- Holds the stator and front bearing of a 100 W servo and bolts it to a gearbox. One per robot, 100 a year.
- Datum: the gearbox's face, z = 0, motor toward +z; mm.
- Gearbox: 30 pilot bore, 3 deep; four M3 threads on a 46 circle at 45°; its face is 42 square with corners cut to 54.
- Front bearing: 698, 8 × 19 × 6, from z = 2 to 8. It arrives already pressed on the rotor's shaft, and no force may pass through its balls.
- Stator: 31.95 diameter, z = 15 to 47. End windings of 28 diameter stand 5 further out at both ends.
- Leads: a potted neck 6.4 wide leaves sideways at z = 48.5 to 52, to a plug housing that begins 20.3 from the axis.
- Rear shield: closes the motor at z = 56, with a 31.92 spigot 2 long. Its four M2 screws, on a 36 circle at 45°, reach 4 into the housing.
- Torque 0.38 N·m; the stator's heat must get out.
- The windings run on 220 V, so the housing must be earthed. The gearbox's steel case is, through the robot's base.

Heat and concentricity decide this piece. Aluminium 6061 carries the stator's heat outward. Turning puts pilot, bearing seat and stator bore on one axis; the 42 mm square flange is then milled, and the whole is black anodised, except under the heads of the four flange screws. Anodising insulates and the stator is glued in, so a housing anodised all over would have no sure earth. The flange's rear face is therefore masked round each screw hole, 6 mm across, and the screws earth the housing through the gearbox. A head is 5.5 mm across and can sit 0.2 mm off centre in its hole, which takes 5.9 mm; 6 mm just reaches the body.

The body is 40 mm across, which leaves 4 mm of wall round the 32 mm stator bore and 0.3 mm to the plug housing. A step to 30 mm at z = 15 stops the stator, which is bonded in.

The bearing seat is 19.03 mm, so the bearing slides in with the rotor and is bonded there, with nothing pressed through its balls. A shoulder of 15 mm bore stops its outer ring.

The flange is 6 mm thick, with four 3.4 mm holes. At the rear, four M2 threads on a 36 mm circle sit in the middle of the wall, with 1 mm of metal on either side. A notch 7 mm wide and 9 mm long, open to the rear, lets the stator slide in with its lead neck attached.

The part in OpenSCAD (millimetres):

```openscad
// Wrist motor housing.

$fn = 96;
eps = 0.01;

PITCH = 0.4;              // M2
CLEARANCE = 3.4;          // M3
BEARING = [8, 19, 6];     // 698: bore, seat, width
LEAD_IN = 0.4;
SPIGOT_PLAY = 0.03;

// 40 mm servo flange
frame = 42;
corner = 54;
flange = 6;
pilot = 30;
pcd = 46;
body = 40;
length = 56;
stator = 32;
stack_z = 15;
shield_screw = 2;
shield_thread = 5;
shield_pcd = 36;

PILOT_L = 2.5;
FRONT_BEARING_Z = 2;
NOTCH_W = 7;
NOTCH_L = 9;

module ring(diameter, count, start = 0) {
    for (k = [0 : count - 1])
        rotate([0, 0, start + 360 * k / count])
            translate([diameter / 2, 0, 0])
                children();
}

// Tapped hole down from z = 0, drilled two pitches past the thread.
module tapped(size, depth) {
    translate([0, 0, -depth])
        cylinder(d = size, h = depth + eps);
    translate([0, 0, -depth - 2 * PITCH])
        cylinder(d = size - PITCH, h = depth + 2 * PITCH + eps);
}

module housing_profile() {
    bore_r = (BEARING[0] + 1) / 2;
    pilot_r = (pilot - SPIGOT_PLAY) / 2;
    body_r = body / 2;
    stator_r = stator / 2;
    shoulder_r = (BEARING[1] - 4) / 2;
    inside = FRONT_BEARING_Z + BEARING[2];
    easy_r = (BEARING[1] + SPIGOT_PLAY) / 2;  // the bearing slides in on the rotor and is bonded, so that nothing is pressed through its balls

    polygon([
        [bore_r, -PILOT_L],
        [pilot_r - LEAD_IN, -PILOT_L],
        [pilot_r, -PILOT_L + LEAD_IN],
        [pilot_r, 0],
        [corner / 2, 0],
        [corner / 2, flange],
        [body_r, flange],
        [body_r, length - LEAD_IN],
        [body_r - LEAD_IN, length],
        [stator_r + LEAD_IN, length],
        [stator_r, length - LEAD_IN],
        [stator_r, stack_z],
        [stator_r - 1, stack_z],
        [stator_r - 1, inside - 0.5],
        [easy_r + LEAD_IN, inside - 0.5],
        [easy_r, inside - 0.5 - LEAD_IN],
        [easy_r, FRONT_BEARING_Z],
        [shoulder_r, FRONT_BEARING_Z],
        [shoulder_r, FRONT_BEARING_Z - 1],
        [bore_r, FRONT_BEARING_Z - 1]
    ]);
}

module housing() {
    difference() {
        intersection() {
            rotate_extrude($fn = 192)
                housing_profile();
            translate([-frame / 2, -frame / 2, -PILOT_L - 1])
                cube([frame, frame, PILOT_L + length + 2]);
        }

        translate([-NOTCH_W / 2, 0, length - NOTCH_L])
            cube([NOTCH_W, body, NOTCH_L + eps]);

        // Masked from the anodising under the screw heads, 6 across: the screws earth the housing
        ring(pcd, 4, 45)
            translate([0, 0, -eps])
                cylinder(d = CLEARANCE, h = flange + 2 * eps);

        translate([0, 0, length])
            ring(shield_pcd, 4, 45)
                tapped(shield_screw, shield_thread);
    }
}

housing();
```
